- Presses on the flat minus pole of an AA cell and passes its current to a lead: 0.18 A running, 1.2 A stalled.
- Datum: pole face of a 50.3 mm cell, on the cell's axis.
- Cells are 49.2 to 50.5 mm long. A shorter spring at the other pole, which stands 0.95 mm beyond it when free, shares the difference.
- Wanted: at least 2.5 N on the shortest cell.
- The holder's end wall starts 5.4 mm behind the pole and is about 2.2 mm thick there. It has an open-topped slot 4.2 mm wide, round at the bottom.
- In front of the wall is a 1 mm groove, 15 mm wide, with barbs 9.8 mm apart. The fence before it has a 7.8 mm opening.
- The lead, 1.3 mm over its insulation, is twisted on by a child behind the wall.
- 100,000 pieces yearly.

One length of 0.8 mm spring wire does everything: contact, spring, anchor and lead connection. It is coiled, then plated for a clean contact.

The contact is a cone of two turns, growing from 1.6 to 3.2 mm mean radius. At 7.2 mm outside it passes the fence's 7.8 mm opening. Free, it stands 0.95 mm beyond the pole, as the opposite spring does. At an estimated 4 N/mm for the two in series, 1.9 mm gives 7.6 N. The shortest cell takes away 1.1 mm, which leaves 3.2 N.

Behind the cone lies a flat base turn, 10.4 mm across, which drops into the groove and springs out under the barbs. The wire then winds inward to a neck of 4.25 turns, 4.4 mm outside, which wedges 0.2 mm tight in the slot. An eye of 2 mm mean radius at the end takes the lead.

CAD program (build123d, mm):

```python
"""Minus terminal."""

import math
from build123d import *

DRAFT = 1                   # degrees, by which the holder's end wall leans back from the cell
CASE_TOP = 10
DECK_T = 1.8
DECK = CASE_TOP + DECK_T
CELL_D = 14.3
CELL_X = -20
CELL_Z = DECK + CELL_D / 2
TROUGH_FROM = -25.3
WIRE_D, COIL_TIP_R, COIL_CONE_R, COIL_BASE_R, BASE_PITCH = 0.8, 1.6, 3.2, 4.8, 3.6
COIL_NECK_R, NECK_TURNS, NECK_PITCH, WIRE_EYE_R, WIRE_EYE_ANGLE = 1.8, 4.25, 0.9, 2, 300
MINUS_TURNS = 2
PRELOAD = 0.95              # of each cone, from its seat; 4 N/mm together, so 7.6 N on this cell and 3.2 N on the shortest LR6 (49.2)
SLOPE = math.tan(math.radians(DRAFT))


def polar(point, radius, angle):
    return point[0] + radius * math.cos(math.radians(angle)), point[1] + radius * math.sin(math.radians(angle))


def coil_plan(turns, room):
    """The wire's bends as (angle, radius, pitch): a flat tip, the cone at its free length, a flat base turn that runs inward, and the neck."""
    cone = [COIL_TIP_R + (COIL_CONE_R - COIL_TIP_R) * k / (2 * turns) for k in range(2 * turns + 1)]
    pitch = (room + (CELL_Z - DECK) * SLOPE + PRELOAD - WIRE_D - BASE_PITCH / 2) / turns
    return [(180, COIL_TIP_R, 0), *[(180, (a + b) / 2, pitch) for a, b in zip(cone, cone[1:])],
            (180, (COIL_CONE_R + COIL_BASE_R) / 2, BASE_PITCH), (180, COIL_BASE_R, 0), (180, (COIL_BASE_R + COIL_NECK_R) / 2, 0),
            (round(360 * NECK_TURNS), COIL_NECK_R, NECK_PITCH), (180, 2 * WIRE_D, 2 * NECK_PITCH)]


MINUS_COIL = coil_plan(MINUS_TURNS, CELL_X - TROUGH_FROM)
COIL_START, COIL_STEP = (COIL_TIP_R, 0, WIRE_D / 2 - PRELOAD), 30


def coil_points(plan):
    """The wire's middle line. Z = 0 is the cell's pole, which the first turn presses on; +Y is down. It ends in an eye for the lead."""
    points, turned = [COIL_START], 0
    for angle, radius, pitch in plan:
        centre, z = polar(points[-1], -radius, turned), points[-1][2]
        points += [(*polar(centre, radius, turned + a), z + pitch * a / 360) for a in range(COIL_STEP, angle + 1, COIL_STEP)]
        turned += angle
    x, y, z = points[-1]
    ring = [polar((x, z + WIRE_EYE_R), WIRE_EYE_R, a - 90) for a in range(COIL_STEP, WIRE_EYE_ANGLE + 1, COIL_STEP)]
    return points + [(u, y, v) for u, v in ring]


plan = MINUS_COIL

points = coil_points(plan)
lengths = len(points) // 6
with BuildPart() as wire:
    with BuildLine(mode=Mode.PRIVATE):
        path = Spline(points)
    with BuildSketch(Plane(path @ 0, z_dir=path % 0)):
        Circle(WIRE_D / 2)
    sweep(path=Wire([path.trim(k / lengths, (k + 1) / lengths) for k in range(lengths)]), is_frenet=True)

result = wire.part
```
